Design the piece that holds a NEMA 17 motor (22 mm pilot, four M3 on a 31 mm square, 24 mm shaft, 0.37 kg, 48 long) in line with a pulley.

Datum is the side face of the pulley's block, on the pulley axis. The block offers a 28.01 mm bore and four M3 threads on a 34 mm circle, at 45° to the level. A circlip groove begins 2.1 mm inside the bore.

Between block and motor sits a coupling, 25 mm across, from 7 to 37 mm out. The motor's shaft should end at its middle, 22 mm out. Both of its clamp screws are tightened from the side after the motor is on. The bench lies 22 mm below the axis. Torque is 0.51 N m. 600 a year.

Alignment comes first, so the bracket centres on bores at both ends, not on screws. A 27.96 mm spigot enters the block by 2 mm, just short of the circlip groove, and a 22.05 mm seat takes the motor's pilot. Both are milled in one set-up from 6061 square bar.

The length follows from the shaft: 22 + 24 = 46 mm. Between a 4.5 mm foot and a 4 mm motor face, two 2.5 mm walls leave a window 35 mm wide, open above and below, for the coupling and its keys. The motor hangs about 65 mm beyond the foot: 3.6 N x 65 over two walls 24 mm high gives 0.5 MPa.

The motor face is 42 mm square, which clears the bench by 1 mm. It hides the foot's screws, so four 4 mm holes in line with them let the key through before the motor goes on. A 2.5 mm hole in the foot hangs the piece in the anodising bath.

CAD program (CadQuery, mm):

```python
"""Motor bracket. z runs from the end block's side to the motor's face, a NEMA 17 seat."""

from math import cos, radians, sin
import cadquery as cq

CLEAR = {3: 3.4}
MOUTH = 0.3
SIDE_PCD = 34
SIDE_HOLES = [(SIDE_PCD / 2 * cos(radians(turn)), SIDE_PCD / 2 * sin(radians(turn))) for turn in (45, 135, 225, 315)]
MOTOR_HOLES = 31
BRACKET_L, BRACKET_W, BRACKET_WALL, BRACKET_WALL_H, BRACKET_R = 46, 40, 2.5, 24, 3.2
BRACKET_FOOT_T, BRACKET_FOOT_H, BRACKET_FACE_T, BRACKET_FACE, BRACKET_FACE_R = 4.5, 34, 4, 42, 2
BRACKET_GAP = BRACKET_L - BRACKET_FOOT_T - BRACKET_FACE_T
BRACKET_BORE, SPIGOT_D, SPIGOT_H, PILOT_SEAT_D, ACCESS_D = 25.6, 27.96, 2, 22.05, 4
HANGER_D, HANGER_AT = 2.5, (16.5, -14.5)  # it hangs by this hole in the anodising bath
LOW = (True, True, False)

face = (
    cq.Workplane("XY", origin=(0, 0, BRACKET_L - BRACKET_FACE_T))
    .box(BRACKET_FACE, BRACKET_FACE, BRACKET_FACE_T, centered=LOW)
    .edges("|Z")
    .fillet(BRACKET_FACE_R)
)
window = (
    cq.Workplane("XY", origin=(0, 0, BRACKET_FOOT_T + BRACKET_GAP / 2))
    .box(BRACKET_W - 2 * BRACKET_WALL, 2 * BRACKET_FACE, BRACKET_GAP)
    .edges("|Y")
    .fillet(BRACKET_R)
)
spigot = cq.Workplane("XY").circle(SPIGOT_D / 2).extrude(-SPIGOT_H)

foot_holes = (
    cq.Workplane("XY", origin=(0, 0, BRACKET_L / 2))
    .circle(BRACKET_BORE / 2)
    .pushPoints(SIDE_HOLES)
    .circle(CLEAR[3] / 2)
    .pushPoints([HANGER_AT])
    .circle(HANGER_D / 2)
    .extrude(-BRACKET_L)
)
face_holes = (
    cq.Workplane("XY", origin=(0, 0, BRACKET_L / 2))
    .circle(PILOT_SEAT_D / 2)
    .rarray(MOTOR_HOLES, MOTOR_HOLES, 2, 2)
    .circle(CLEAR[3] / 2)
    .pushPoints(SIDE_HOLES)
    .circle(ACCESS_D / 2)
    .extrude(BRACKET_L)
)

bracket = (
    cq.Workplane("XY")
    .box(BRACKET_W, BRACKET_WALL_H, BRACKET_L, centered=LOW)
    .union(cq.Workplane("XY").box(BRACKET_W, BRACKET_FOOT_H, BRACKET_FOOT_T, centered=LOW))
    .union(face)
    .cut(window)
    .union(spigot)
    .cut(foot_holes)
    .cut(face_holes)
)

# the largest round edge at each end: the spigot's rim and the pilot seat's
bracket = bracket.faces("<Z").edges("%CIRCLE").edges(cq.selectors.RadiusNthSelector(-1)).chamfer(MOUTH)
bracket = bracket.faces(">Z").edges("%CIRCLE").edges(cq.selectors.RadiusNthSelector(-1)).chamfer(MOUTH)

result = bracket
```
